The left drive wheel of a 24 kg robot hangs on a trailing arm. Design the arm; a mirrored one will serve the right. 1,500 of each a year, indoors.

Datum: the axle, at the gearhead's mounting face; x forward, y outward, z up.
- Gearhead: on the inner side, 50 mm pilot, four M5 on a 70 mm circle at 45 degrees.
- Wheel: its boss starts at y 5, its rim at y 10; the tyre's middle is at y 25.
- Pivot pin: at x 105, z -25, with an M8 stud and a 17 mm hexagon collar that seats at y 0.
- Coil spring: 17 mm outside, pressing down with 40 N round a fixed upright post of 10 mm at x -60, y -19. Its lower end is at z -18.
- Rubber stop under the spring, round the same post: 22 mm in diameter, top at z -30.

The arm swings 2.6 degrees each way and must meet the stop at full droop. The tyre can bring 110 N along x and 60 N sideways.

All the interfaces lie in one upright plane except the spring seat, so a flat plate with one bent tail is enough. Laser-cut S235, bent and zinced, costs far less than a machined bracket.

The wheel's boss is 28 mm across and faces the 50 mm pilot hole, so it is the rim, at y 10, that limits the thickness; I take 4 mm, which leaves 6 to the rim. The plate bends most beside the pivot's collar, 96 mm ahead of the axle, where it is 34.5 mm high. There the 110 N acts 23 mm off the plate and the 60 N at 96 mm. Together they bend it with 8.3 N m, or about 90 MPa against a yield of 235.

The tail turns inward under the spring, with its top at z -18 and its underside at z -22. That leaves 8 mm to the stop. Over the stop's rear edge the tail drops by 176 × sin 2.6° = 8 mm, so it just meets the rubber at full droop. Its hole is 15 × 12.5 mm round the 10 mm post, because the tail moves on an arc.

The part in build123d (millimetres):

```python
"""Left arm. The origin is on the floor, midway between the drive wheels; the brief's datum lies at (0, 150, 55)."""

import math
from functools import cache
from build123d import *

M5_CLEAR = 5.5
WHEEL_D = 110
AXLE_Z = WHEEL_D / 2
GEAR_PILOT = 50
GEAR_CIRCLE = 70
ARM_Y = 150
ARM_T = 4
PIVOT_X = 105
PIVOT_Z = 30
POST_X = -60
POST_Y = 131
TAIL_LOW = 33


def across(x):
    """Sketch plane for y and z."""
    return Plane.YZ.offset(x)


def along(y):
    """Sketch plane for x and z; it looks toward -y."""
    return Plane.XZ.offset(-y)


def level(z):
    return Plane.XY.offset(z)


def outline(plane, corners, inset=0.0):
    """A polygon of corners (u, v) or (u, v, radius), anticlockwise, moved in by inset."""
    spots = [Vector(*c[:2]) for c in corners]
    moved = []
    for k, corner in enumerate(corners):
        a, b = (spots[k] - spots[k - 1]).normalized(), (spots[(k + 1) % len(spots)] - spots[k]).normalized()
        inward = Vector(-a.Y - b.Y, a.X + b.X) / (1 + a.dot(b))
        radius = corner[2] - inset * math.copysign(1, a.cross(b).Z) if len(corner) > 2 and corner[2] else 0
        moved.append((spots[k] + inward * inset, radius))
    with BuildSketch(plane) as sketch:
        Polygon(*[spot for spot, _ in moved], align=None)
        for spot, radius in moved:
            if radius > 0:
                fillet(sketch.vertices().sort_by_distance(spot)[0], radius)
    return sketch.sketch


def discs(plane, points, d):
    with BuildSketch(plane) as sketch:
        with Locations(*points):
            Circle(d / 2)
    return sketch.sketch


def drill(plane, points, d, depth):
    """Holes from a sketch plane, along its normal."""
    extrude(discs(plane, points, d), depth, mode=Mode.SUBTRACT)


def rectangle(u0, u1, v0, v1, radius=0):
    return [(u0, v0, radius), (u1, v0, radius), (u1, v1, radius), (u0, v1, radius)]


def window(plane, corners, depth):
    extrude(outline(plane, corners), depth, mode=Mode.SUBTRACT)


def folded(plane, path, t):
    """The section of a sheet that is bent square along this middle line."""
    spots, right, left = [Vector(*p) for p in path], [], []
    for k, spot in enumerate(spots):
        a = (spot - spots[k - 1] if k else spots[1] - spot).normalized()
        b = (spots[k + 1] - spot).normalized() if k + 1 < len(spots) else a
        side, turn = Vector(-a.Y - b.Y, a.X + b.X) / (1 + a.dot(b)) * t / 2, round(a.cross(b).Z)
        left.append(((spot + side).X, (spot + side).Y, {0: 0, 1: t, -1: 2 * t}[turn]))
        right.append(((spot - side).X, (spot - side).Y, {0: 0, 1: 2 * t, -1: t}[turn]))
    return outline(plane, right + left[::-1])


def quad(x, y):
    return [(x, y), (-x, y), (x, -y), (-x, -y)]


GEAR_HOLES = quad(GEAR_CIRCLE / 8 ** 0.5, GEAR_CIRCLE / 8 ** 0.5)


@cache
def make_left_arm():
    web, tail, face = ARM_Y + ARM_T / 2, TAIL_LOW + ARM_T / 2, along(ARM_Y + ARM_T)
    edge = [(POST_X - 14, 44), (-34, 44), (-34, 23, 5), (34, 23, 5), (PIVOT_X + 11, PIVOT_Z - 11, 10), (PIVOT_X + 11, PIVOT_Z + 14, 10), (34, 87, 5), (-34, 87, 5), (POST_X - 14, 62, 8)]
    with BuildPart() as arm:
        extrude(folded(across(POST_X - 14), [(POST_Y - 14, tail), (web, tail), (web, 45)], ARM_T), 28)
        extrude(outline(face, edge), ARM_T)
        drill(face, [(0, AXLE_Z)], GEAR_PILOT + 0.2, ARM_T)
        drill(face, [(u, AXLE_Z + v) for u, v in GEAR_HOLES], M5_CLEAR, ARM_T)
        drill(face, [(PIVOT_X, PIVOT_Z)], 8.1, ARM_T)
        drill(face, [(58, 46)], 24, ARM_T)
        window(level(TAIL_LOW), rectangle(POST_X - 7.5, POST_X + 7.5, POST_Y - 6.25, POST_Y + 6.25, 6), ARM_T)  # the tail swings along the post
    return arm.part


result = make_left_arm()
```
